- Takes mortar up the back of a printer's column, from the pump's line near the floor to a flexible hose.
- Datum: its lower end, where an elbow is welded on. The upper end is 890 mm above, and a hose coupling is welded there. Both fittings come in all common tube sizes.
- Two welded brackets hold it, at 200 and 795 mm up; their holes are cut to suit.
- The hoses on both sides have a 25 mm bore, and the riser must not be the tightest place.
- Pressure: 10 bar in use; the line is rated for 40. The hose pulls up to 100 N sideways at the coupling's end, 90 mm above the riser.
- Cement inside, washed out after every print. One a year.

A straight, smooth way that can be flushed is all this needs, so it is a plain length of tube. Stainless 304 stands wet cement and washing without a coating, which would wear off inside.

The size is 40 × 2 mm. Its 36 mm bore has twice the area of the 25 mm hose, so the mortar moves at half the speed and the riser adds little resistance. At 40 bar the wall sees 4 × 36 / (2 × 2) = 36 MPa.

The hose pulls 185 mm above the upper bracket. That is 18.5 Nm on a section modulus of 2,160 mm³, or 9 MPa. The 2 mm wall is therefore more than strength asks, but it is easy to weld to the fittings and brackets. The tube is sawn square to 890 mm, with no holes to trap mortar.

The part in FreeCAD (millimetres):

```python
"""Riser. Here z counts from the floor; the tube's lower end, the datum, is at z = 260."""

import FreeCAD as App
import Part
from FreeCAD import Vector

RISER_D = 40
RISER_T = 2
RISER_Z = (260, 1150)


def make_riser():
    start, end = RISER_Z
    base = Vector(0, 0, start)
    tube = Part.makeCylinder(RISER_D / 2, end - start, base)
    bore = Part.makeCylinder(RISER_D / 2 - RISER_T, end - start, base)
    return tube.cut(bore)


result = make_riser()
Part.show(result)
```
